Two knitted electrode strips run up the front of a robot finger and cross a joint that bends 100° toward them. Their backs carry conductive adhesive, which holds them to the links. Near the joint they must come free and fold inward, to a radius of about 1.4 mm, without sticking to the links or to themselves.

Design what keeps the adhesive covered there. Measured up the finger from the joint's axis, the strips are stuck down below −10.5 mm and above +10 mm. They lie at 2.75 mm on either side of the middle and meander 4.4 mm wide. The pocket behind them is 10.4 mm wide. At its ends the links can spare a step of 0.1 mm for an overlap. It must not stiffen the joint, since a light spring opens the finger. Fifteen a year; the strips get changed when a fold wears out.

The step of 0.1 mm sets the thickness, and the tight fold asks for something limp. I choose sheer coated nylon, 0.1 mm thick, with no adhesive of its own: the strips' adhesive holds it, and its other face slides on the links. It also insulates the conductive adhesive.

One sheet covers both strips. Their meanders reach 2.75 + 2.2 = 4.95 mm from the middle, so the sheet is 9.9 mm wide and has 0.25 mm of room on each side in the pocket. Two narrow tapes would save nothing and would be harder to lay straight.

Along the finger it covers the free length from −10.5 to +10 mm and laps 1 mm onto the step at each end, so a small error in laying leaves no adhesive bare. That makes 22.5 mm. A plain rectangle is laser-cut in seconds and needs no die for fifteen a year.

The part in CadQuery (millimetres):

```python
"""Middle backing."""

import cadquery as cq

FIN_R = 5
STRIP_X = 2.75
WAVE_W = 4.4
MIDDLE_PAD = (10, 18)
MIDDLE_FOLD = (2 * STRIP_X + WAVE_W, (-10.5, MIDDLE_PAD[0]), (-4.8, -1), FIN_R)  # folds inward
BACKING_T = 0.1
BACKING_LAP = 1


def backing_ends(fold):
    near, far = fold[1]
    return near - BACKING_LAP, far + BACKING_LAP


fold = MIDDLE_FOLD
near, far = backing_ends(fold)

result = (
    cq.Workplane("XY")
    .center(0, (near + far) / 2)
    .rect(fold[0], far - near)
    .extrude(BACKING_T)
)
```
